This part connects two groups of four battery cells in series; we need 270,000 a year. It carries 20 A from one row to the other, 5 A per cell.

Datum: the midpoint between the rows, with z = 0 at 0.25 mm above the cell ends. The cells stand at 20.2 mm pitch both ways, rows along x. The positive caps are 8 mm across, inside paper rings of 12 mm bore that reach up to z = 0. Leave at least 15 mm² of each ring's bore open for venting.

The plastic holder has channels 8.6 mm wide along every row and column, with floors at z = -0.3 and lips up to z = 1.5. A 4.6 mm channel at y = 0 leads to the holder's edge at x = -40.8. The holder ends at z = -7; a thin sensing wire must be attached beyond that, on the outside. Stand no more than 1 mm proud of the edge. Joining may heat a cell only for an instant.

Resistance welding heats the cell only briefly, and nickel suits it. A progressive die stamps the plate from 0.2 mm strip.

The outline is a ladder of 68.6 x 28.2 mm that lies in the channels with 0.3 mm to spare each side. Its four rungs are 8 mm wide: 20 A / 6.4 mm² = 3.1 A/mm².

Each cell gets two dimples, 0.25 mm deep, to reach down to its end, through the paper ring on the positive side. They stand either side of a 13 x 1.2 mm slot. The slot keeps the weld current from crossing straight through the sheet from dimple to dimple, and so steers it through the cell's end. About 12 mm² beside the rail and 5 mm² at the slot's ends stay open for venting.

The sensing tab is 4 mm wide and folds down 13 mm, which leaves 6 mm past the holder for solder. It clears the edge by 0.4 mm. The inside bend radius is 0.4 mm, twice the thickness.

CAD program (FreeCAD, mm):

```python
"""Bridge plate."""

import math

import FreeCAD as App
import Part
from FreeCAD import Vector

COLUMNS = 4
PITCH = 20.2
POCKET_D = 18.6
HOLDER_WALL = 1.2
HOLDER_W = (COLUMNS - 1) * PITCH + POCKET_D + 2 * HOLDER_WALL
COLUMN_X = [(k - (COLUMNS - 1) / 2) * PITCH for k in range(COLUMNS)]
PAPER = 0.25
CORNER_R = 1
NICKEL_T = 0.2
RAIL_W = 8
RAIL_L = (COLUMNS - 1) * PITCH + RAIL_W
DIMPLE_D, DIMPLE_PITCH, WELD_SLOT = 2, 4.6, (13, 1.2)
TAB_W, TAB_L, TAB_R, TAB_PLAY = 4, 13, 0.4, 0.4
TAB_X = HOLDER_W / 2 + TAB_PLAY


def folded(start, fold, length, width, thickness, radius):
    """A strip along x whose end is folded down over the holder's edge as a solder tab."""
    y = -width / 2
    outer = radius + thickness
    cx, cz = fold - radius, -radius
    d = math.sqrt(0.5)
    inner_bend = Part.Arc(
        Vector(cx, y, 0),
        Vector(cx + radius * d, y, cz + radius * d),
        Vector(fold, y, cz),
    ).toShape()
    outer_bend = Part.Arc(
        Vector(fold + thickness, y, cz),
        Vector(cx + outer * d, y, cz + outer * d),
        Vector(cx, y, thickness),
    ).toShape()
    inside = Part.makeLine(Vector(start, y, 0), Vector(cx, y, 0))
    end = Part.makePolygon([
        Vector(fold, y, cz),
        Vector(fold, y, -length),
        Vector(fold + thickness, y, -length),
        Vector(fold + thickness, y, cz),
    ])
    back = Part.makePolygon([
        Vector(cx, y, thickness),
        Vector(start, y, thickness),
        Vector(start, y, 0),
    ])
    section = Part.Wire([inside, inner_bend] + end.Edges + [outer_bend] + back.Edges)
    return Part.Face(section).extrude(Vector(0, width, 0))


def rounded_plate(x, length, width):
    """A plate with rounded corners, centred on (x, 0)."""
    box = Part.makeBox(length, width, NICKEL_T, Vector(x - length / 2, -width / 2, 0))
    corners = [e for e in box.Edges if e.BoundBox.ZLength > NICKEL_T / 2]
    return box.makeFillet(CORNER_R, corners)


def slot(x, y, length, width):
    """A slot along x with round ends, as deep as the nickel."""
    r = width / 2
    h = length / 2 - r
    outline = Part.Wire([
        Part.makeLine(Vector(x - h, y - r, 0), Vector(x + h, y - r, 0)),
        Part.Arc(Vector(x + h, y - r, 0), Vector(x + h + r, y, 0), Vector(x + h, y + r, 0)).toShape(),
        Part.makeLine(Vector(x + h, y + r, 0), Vector(x - h, y + r, 0)),
        Part.Arc(Vector(x - h, y + r, 0), Vector(x - h - r, y, 0), Vector(x - h, y - r, 0)).toShape(),
    ])
    return Part.Face(outline).extrude(Vector(0, 0, NICKEL_T))


def nickel(outline, rows):
    """A plate with a balance tab. At each cell two weld dimples stand astride a long slot, which sends the weld current through the cell's end."""
    tab = folded(COLUMN_X[-1], TAB_X, TAB_L, TAB_W, NICKEL_T, TAB_R)
    tab.rotate(Vector(0, 0, 0), Vector(0, 0, 1), 180)
    cells = [(x, (k - (rows - 1) / 2) * PITCH) for x in COLUMN_X for k in range(rows)]
    dimples = [
        Part.makeCone(DIMPLE_D / 2, DIMPLE_D / 2 + PAPER, PAPER, Vector(x, y + side * DIMPLE_PITCH / 2, -PAPER))
        for x, y in cells
        for side in (-1, 1)
    ]
    plate = outline.multiFuse([tab] + dimples).removeSplitter()
    hollows = [dimple.translated(Vector(0, 0, NICKEL_T)) for dimple in dimples]
    slots = [slot(x, y, *WELD_SLOT) for x, y in cells]
    return plate.cut(hollows + slots).removeSplitter()


ladder = rounded_plate(0, RAIL_L, PITCH + RAIL_W).cut([
    rounded_plate((k - (COLUMNS - 2) / 2) * PITCH, PITCH - RAIL_W, PITCH - RAIL_W)
    for k in range(COLUMNS - 1)
])

result = nickel(ladder, 2)
Part.show(result)
```
